Liquid sloshes in a drone's spray tank and must not escape under the filler frame.
- The seal lies between the tank's flat moulded pad, which isn't quite even, and the frame's flat underside. When screwed down, they are 3.2 mm apart.
- The opening is 118 x 90 mm with corners cut by 22 mm; nothing may hang into it.
- Six rivet nuts with 9 mm flanges stand in the gap at (±73, ±26) and (0, ±58) mm from the opening's centre. Feet of up to 9 mm stand on them.
- The frame covers 196 x 168 mm with corners cut by 34 mm, and the seal should stay hidden under it.
- Light screw forces only, since the tank wall is 3.5 mm of plastic.
- Fertiliser, pesticide, sun at the edges. 500 a year.

An uneven pad and a thin tank wall rule out hard rubber, which needs high pressure. Closed-cell foam seals with little force and follows the unevenness. It has to be EPDM, which stands up to fertiliser, diluted pesticide and sun. Oily concentrates swell it, so spills are wiped off and a swollen gasket is replaced. I take it 4.5 mm thick, so the 3.2 mm gap squeezes it by 1.3 mm, or 29%.

It is cut in one stroke of a die. The inside measures 121 x 93 mm, 1.5 mm back from the opening's edge all round. Squeezed foam bulges at its free edge, and with the die's tolerance up to about 1 mm of a flush one would hang into the opening; set back, it stays about 0.5 mm clear. The outside measures 166 x 138 mm, 15 mm inside the frame's edge all round, which keeps it out of the sun. That makes a band 22.5 mm wide.

The six holes are 9.2 mm, just over the flanges and feet. They also hold the gasket in place during assembly. Between each hole and the inside edge at least 6.9 mm of foam remains, so the seal runs unbroken inside the screws. Outside them there are still more than 5 mm, enough to handle the part without tearing it.

CAD program (FreeCAD, mm):

```python
"""Collar gasket."""

import math
import FreeCAD as App
import Part
from FreeCAD import Vector

COLLAR_GASKET_T = 4.5
LID_L = 196
LID_W = 168
LID_CORNER = 34
MOUTH = (118, 90, 22)
NECK_SCREWS = [(73, 26), (73, -26), (-73, 26), (-73, -26), (0, 58), (0, -58)]
RIVET_FLANGE = (9, 0.8)
BULGE_ROOM = 1.5  # squeezed foam bulges toward the opening


def drilled(shape, places, d, depth):
    """Plain holes that run against each place's z."""
    return shape.cut([Part.makeCylinder(d / 2, depth, Vector(x, y, z - depth)) for x, y, z in places])


def outline(points, radius, height):
    corners = [Vector(x, y, 0) for x, y in points]
    flat = Part.Face(Part.makePolygon(corners + corners[:1]))
    prism = flat.extrude(Vector(0, 0, height))
    uprights = [e for e in prism.Edges if e.BoundBox.ZLength > height / 2]
    return prism.makeFillet(radius, uprights)


def octagon(length, width, corner, radius, inset, height):
    x, y, c = length / 2 - inset, width / 2 - inset, corner - inset * (2 - math.sqrt(2))
    return outline([(x, y - c), (x - c, y), (c - x, y), (-x, y - c), (-x, c - y), (c - x, -y), (x - c, -y), (x, c - y)], max(radius - inset, 1), height)


LID_SHAPE, MOUTH_SHAPE = (LID_L, LID_W, LID_CORNER, 14), (*MOUTH, 10)


def make_collar_gasket():
    """The collar's feet stand in its holes."""
    gasket = octagon(*LID_SHAPE, 15, COLLAR_GASKET_T)
    gasket = gasket.cut(octagon(*MOUTH_SHAPE, -BULGE_ROOM, COLLAR_GASKET_T))
    return drilled(gasket, [(*p, COLLAR_GASKET_T) for p in NECK_SCREWS], RIVET_FLANGE[0] + 0.2, COLLAR_GASKET_T)


result = make_collar_gasket()
Part.show(result)
```
